- Upper half of a worm gearbox in a cleaning robot. It also holds the motor down and carries the output shaft's upper bearing.
- Datum: shaft axis x = y = 0; z = 0 is the joint with the lower half and the plane of the worm's axis, which runs along x at y = 31.6.
- Upper bearing 6 x 13 x 5: z = 4.4 to 9.4, about 50 N sideways. Shaft clip, 9 across, above it; shaft ends at 11.4.
- Worm wheel: 57.7 across, to z = 3; hub to 2.7.
- Worm: 8.4 across from x = -7 to 7; its tail ends at x = -20.7, with a clip 6 across behind the thrust bearing.
- Motor: 27.7 across from x = 26 to 64, needs cooling air; plate 25 x 26 x 1.5 ahead of it.
- Thrust bearing 10 x 4: x = -19 to -15, 71 N both ways.
- Lower half: bosses for 2.9 mm tapping screws, with spigots tapered 5° a side, 4.6 at the foot, 1.2 high, at (34, 51.8), (-6, 49), (-34.6, -10.6), (20.8, -29.7).
- A board or battery rests at z = 12.5 round the shaft, with one board screw at (-6, 38).
- 60,000 a year.

Splitting the box in the worm's plane lets motor, worm and thrust bearing be laid in from above, and lets this half draw straight from its mould. It is ABS with a 1.8 mm roof.

The shaft's two bearings must line up across the joint. Two of the four sockets therefore fit their tapered spigots without play; the other two are clear, so they don't fight them. The upper bearing is pressed into a 17 mm boss with 0.08 mm of interference.

Half-round seats grip the motor's can and the thrust bearing by 0.03 mm on the radius, so neither rattles. Shoulders on both sides of the thrust bearing take the 71 N. The hood over the motor has a window, about 18 x 20 mm, for cooling air.

Six ribs and a ring rise from the roof to z = 12.5 and carry the board or battery. A conical recess, 24 mm across at its floor, keeps them clear of the shaft's clip.

The part in CadQuery (millimetres):

```python
"""Gear cover. Here the joint lies at z = 32.5 (Z_AXIS); take 32.5 off for the brief's z."""

import math
import cadquery as cq

COVER = 1.8
RIB = 1.6
DRAFT = 1
RIB_DRAFT = 0.6
PLAY = 0.1
FIT = 0.2
CLEAR_D = 3.2
SMALL_BOSS_D = 4.8
SMALL_PILOT_D = 1.7
SPIGOT_D, SPIGOT_H, LUG_D, LUG_H = 4.6, 1.2, 7.4, 3.2
MODULE = 0.7
TEETH = 80
WORM_PITCH_D = 7
WORM_ENDS = (-20.7, 11)
LEAD_ANGLE = math.degrees(math.asin(MODULE / WORM_PITCH_D))
GEAR_PITCH_R = MODULE * TEETH / 2 / math.cos(math.radians(LEAD_ANGLE))
CENTRES = GEAR_PITCH_R + WORM_PITCH_D / 2
Z_AXIS = 32.5
GEAR_ROOM_R = 30
GEAR_ROOM_H = 5.5
MOTOR_X = 26
MOTOR_D = 27.7
MOTOR_L = 38
MOTOR_PILOT = 10
MOTOR_HOLES = 16
PLATE_T, PLATE_W, PLATE_H = 1.5, 25, 26
THRUST_X = -15
THRUST_D = 10
THRUST_W = 4
SADDLE_X = 50
NIP = 0.03
BAY = MOTOR_D / 2 - NIP + COVER
SEAT_PRESS = 0.08
Z_UPPER = 36.9
BEARING_W = 5
UPPER_D = 13
OUTER_RING = 1.1
Z_DECK, DECK_BOSS = 45, (-6, 38)


def tan(degrees):
    return math.tan(math.radians(degrees))


def polar(r, degrees, centre=(0, 0)):
    return (centre[0] + r * math.cos(math.radians(degrees)), centre[1] + r * math.sin(math.radians(degrees)))


LUG_ANGLES, LUG_XS = (197, 305), (34, -6)
COVER_LUGS = [(LUG_XS[0], CENTRES + 20.2), (LUG_XS[1], CENTRES + 17.4), *(polar(GEAR_ROOM_R + 6.2, a) for a in LUG_ANGLES)]
LUG_ROOTS = [(LUG_XS[0], CENTRES + BAY - 1), (LUG_XS[1], CENTRES + 11), *(polar(GEAR_ROOM_R, a) for a in LUG_ANGLES)]


def on_worm_axis(x):
    """A workplane across the worm's axis, facing the motor."""
    return cq.Workplane("YZ", origin=(x, CENTRES, Z_AXIS))


def oblong(x0, x1, y0, y1, z0, z1, angle=DRAFT, r=0):
    """A block, true at z0, drawn to z1 and narrowing by the angle on its way."""
    if angle < 0:
        # A widening block is drawn from its wide end
        grow = abs(z1 - z0) * tan(-angle)
        return oblong(x0 - grow, x1 + grow, y0 - grow, y1 + grow, z1, z0, -angle, r + grow if r else 0)
    plan = cq.Workplane(origin=((x0 + x1) / 2, (y0 + y1) / 2, z0))
    if r:
        plan = plan.placeSketch(cq.Sketch().rect(x1 - x0, y1 - y0).vertices().fillet(r))
    else:
        plan = plan.rect(x1 - x0, y1 - y0)
    return plan.extrude(z1 - z0, taper=angle)


def strip(a, b, width, z0, z1):
    """A round-ended strip from point a to point b."""
    dx, dy = b[0] - a[0], b[1] - a[1]
    return (
        cq.Workplane(origin=((a[0] + b[0]) / 2, (a[1] + b[1]) / 2, z0))
        .slot2D(math.hypot(dx, dy) + width, width, math.degrees(math.atan2(dy, dx)))
        .extrude(z1 - z0, taper=DRAFT)
    )


def pegs(spots, root, tip, d, angle=RIB_DRAFT):
    """Round bosses or cored holes, d across at the tip and wider toward the root."""
    return (
        cq.Workplane(origin=(0, 0, root))
        .pushPoints(spots)
        .circle(d / 2 + abs(tip - root) * tan(angle))
        .extrude(tip - root, taper=angle)
    )


def turned(points):
    """Revolves the outline of (r, z) points about z."""
    return cq.Workplane("XZ").polyline(points).close().revolve(360, (0, 0, 0), (0, 1, 0))


def gear_room(r, z1):
    return cq.Workplane(origin=(0, 0, Z_AXIS)).circle(r).extrude(z1 - Z_AXIS, taper=RIB_DRAFT)


def worm_room(z1, grow=0):
    """The room of the worm, or with grow its outside."""
    return oblong(THRUST_X + RIB - grow, MOTOR_X - PLATE_T - PLAY - RIB + grow, 10 - grow, CENTRES + 11.3 + grow, Z_AXIS, z1, RIB_DRAFT)


def pedestal(z1, grow=0):
    """The room of the thrust bearing and its clip, or with grow its outside."""
    return oblong(WORM_ENDS[0] - 0.4 - grow, THRUST_X + grow, CENTRES - THRUST_D / 2 - grow, CENTRES + THRUST_D / 2 + grow, Z_AXIS, z1, RIB_DRAFT)


def bulkhead():
    return oblong(MOTOR_X - PLATE_T - PLAY - RIB, MOTOR_X + PLAY + RIB, CENTRES - BAY, CENTRES + BAY, Z_AXIS, Z_AXIS + PLATE_H / 2 + COVER, RIB_DRAFT)


def thrust_bore():
    """Clears the worm's hub and its clip, and leaves a shoulder on each side of the bearing's outer ring."""
    r, near, far = THRUST_D / 2 - OUTER_RING, -THRUST_X - RIB - 1, 0.4 - WORM_ENDS[0]
    return (
        cq.Workplane(origin=(0, CENTRES, Z_AXIS))
        .polyline([(-near, 0), (-near, r), (0.1 - far, r), (-far, 0)])
        .close()
        .revolve(360, (0, 0, 0), (1, 0, 0))
    )


def bearing_seat(d, mouth, way):
    """The seat of a bearing that is pressed in upward (1) or downward (-1): a lead-in, a straight land, and a shoulder for its outer ring."""
    r, floor = (d - SEAT_PRESS) / 2, mouth + way * BEARING_W
    return turned([(0, mouth), (r + 0.4, mouth), (r + 0.06, mouth + way * 0.5), (r, mouth + way * (BEARING_W - 3)), (r, floor), (d / 2 - OUTER_RING, floor), (d / 2 - OUTER_RING - 0.05, floor + way * RIB), (0, floor + way * RIB)])


def hood_window():
    """Lays the motor's can open to the fan's air."""
    return oblong(MOTOR_X + 4, SADDLE_X - 2.5, CENTRES - 10, CENTRES + 10, Z_AXIS + 8, Z_AXIS + BAY + 1, -3, 2)


ceiling, boss = Z_AXIS + GEAR_ROOM_H, Z_UPPER + BEARING_W
roof = ceiling + COVER

body = (
    gear_room(GEAR_ROOM_R + RIB, roof)
    .union(worm_room(roof, RIB))
    .union(pedestal(roof, RIB))
    .union(bulkhead())
)
hood = (
    on_worm_axis(MOTOR_X + 1)
    .moveTo(-BAY, 0)
    .threePointArc((0, BAY), (BAY, 0))
    .close()
    .extrude(SADDLE_X + RIB - MOTOR_X - 1)
)
body = (
    body.union(hood)
    .cut(oblong(SADDLE_X + RIB, SADDLE_X + 10, 0, 2 * CENTRES, Z_AXIS, Z_AXIS + BAY + 1, -DRAFT))
    .cut(hood_window())
)
for root, lug in zip(LUG_ROOTS, COVER_LUGS):
    body = body.union(strip(root, lug, LUG_D, Z_AXIS, Z_AXIS + LUG_H))

# The ribs carry the main board on one drive and the battery on the other, and leave room for the shaft's clip
r0, r1 = UPPER_D / 2 + 1, 22
spokes = (
    cq.Workplane(origin=(0, 0, roof))
    .polarArray((r0 + r1) / 2, 14, 360, 6)
    .rect(r1 - r0, RIB)
    .extrude(Z_DECK - roof, taper=RIB_DRAFT)
)
slope = (Z_DECK - roof) * tan(DRAFT)
ring = turned([(21, roof), (21 + RIB, roof), (21 + RIB - slope, Z_DECK), (21 + slope, Z_DECK)])
body = (
    body.union(pegs([(0, 0)], ceiling, boss, UPPER_D + 4))
    .union(spokes)
    .cut(pegs([(0, 0)], Z_DECK, boss, 24, 30))
    .union(ring)
    .union(pegs([DECK_BOSS], roof, Z_DECK, SMALL_BOSS_D))
    .cut(pegs([DECK_BOSS], Z_DECK, Z_DECK - 5.7, SMALL_PILOT_D - 0.1))
    .cut(gear_room(GEAR_ROOM_R, ceiling))
    .cut(worm_room(ceiling))
)

# The slot of the motor plate, the cradle of the can and the pocket of the thrust bearing
body = (
    body.cut(oblong(MOTOR_X - PLATE_T - 0.05, MOTOR_X + 0.05, CENTRES - PLATE_W / 2 - 0.05, CENTRES + PLATE_W / 2 + 0.05, Z_AXIS + PLATE_H / 2 + FIT, Z_AXIS, -RIB_DRAFT))
    .cut(on_worm_axis(MOTOR_X - PLATE_T - 2.5).slot2D(MOTOR_HOLES + 6, MOTOR_PILOT + 0.6).extrude(3))
    .cut(on_worm_axis(MOTOR_X - 0.5).circle(BAY - COVER).extrude(MOTOR_L))
    .cut(on_worm_axis(THRUST_X + NIP).circle(THRUST_D / 2 - NIP).extrude(-THRUST_W - 2 * NIP))
    .cut(thrust_bore())
)

body = (
    body.union(pegs([(0, 0)], ceiling, Z_UPPER - 1.2, UPPER_D + 4))
    .cut(bearing_seat(UPPER_D, boss, -1))
)

# Two sockets across the wheel sit on their tapered spigots without play and line the bearings up; the others are clear
body = (
    body.cut(pegs(COVER_LUGS[1::2], Z_AXIS, Z_AXIS + SPIGOT_H + FIT, SPIGOT_D - 0.2 - 2 * FIT * tan(5), 5))
    .cut(pegs(COVER_LUGS[::2], Z_AXIS, Z_AXIS + SPIGOT_H + FIT, SPIGOT_D, 5))
    .cut(pegs(COVER_LUGS, Z_AXIS, Z_AXIS + LUG_H, CLEAR_D, 0))
)

result = body
```
